The heating chamber of a furnace hangs in its outer shell, with cooling air passing between the two. Eight small supports, four along each side, carry it.

- The chamber's 1 mm lip lies on top of each support and is held by an M4 screw from above.
- The screw stands 40.5 mm from the shell's upright inner wall, which is 1.5 mm painted steel.
- On the chamber side nothing may reach more than 10.5 mm past the screw.
- The chamber weighs about 16 kg, so 20 N each.
- The thread must be captive, as nobody can reach underneath once the chamber is in.
- Air must still pass between supports, which stand at least 325 mm apart.
- 480 a year.

Each support is a shelf 40.5 mm long from wall to screw and 9 mm more to its end, carrying 20 N. The chamber hangs beyond that end, so its lip bears there. A folded angle in 2 mm DC01 is enough: 20 N × 49.5 mm = 0.99 N m on 40 × 2² / 6 = 26.7 mm³ gives 37 MPa at the fold. The same steel as the shell welds to it without trouble and is coated with it.

The angle is 40 mm wide, which blocks little of the 325 mm between supports. Its leg is 22 mm high and lies flat on the wall, giving room for a weld on each side. The shelf runs 9 mm past the screw, inside the limit of 10.5 mm, and leaves 6 mm of metal round the hole.

That hole is 5.4 mm, for an M4 clinch nut pressed in from below before welding. Laser and press brake make the part with one bend.

The part in CadQuery (millimetres):

```python
"""Shell bracket."""

import cadquery as cq

SHEET = 1.5  # painted steel
STOUT = 2.0  # the support's sheet
CLINCH = {3: (4.2, 6.3, 1.5), 4: (5.4, 7.9, 2), 6: (8.7, 11, 4)}  # shank, body, height
BODY_W = 430
BODY_IN_Y = BODY_W / 2 - SHEET
DECK_SCREW_Y = 173

BRACKET_W = 40
BRACKET_TOE = 9
SHELL_BRACKET_LEG = 22

leg_y = BODY_IN_Y - DECK_SCREW_Y  # outer face of the leg
bend = 2 * STOUT  # outside radius; the inside radius is STOUT

angle = (
    cq.Workplane("YZ")
    .moveTo(leg_y, -SHELL_BRACKET_LEG)
    .lineTo(leg_y, -bend)
    .tangentArcPoint((leg_y - bend, 0), relative=False)
    .lineTo(-BRACKET_TOE, 0)
    .lineTo(-BRACKET_TOE, -STOUT)
    .lineTo(leg_y - bend, -STOUT)
    .tangentArcPoint((leg_y - STOUT, -bend), relative=False)
    .lineTo(leg_y - STOUT, -SHELL_BRACKET_LEG)
    .close()
    .extrude(BRACKET_W / 2, both=True)
    .faces(">Z")
    .workplane(origin=(0, 0, 0))
    .hole(CLINCH[4][0])
)

result = angle
```
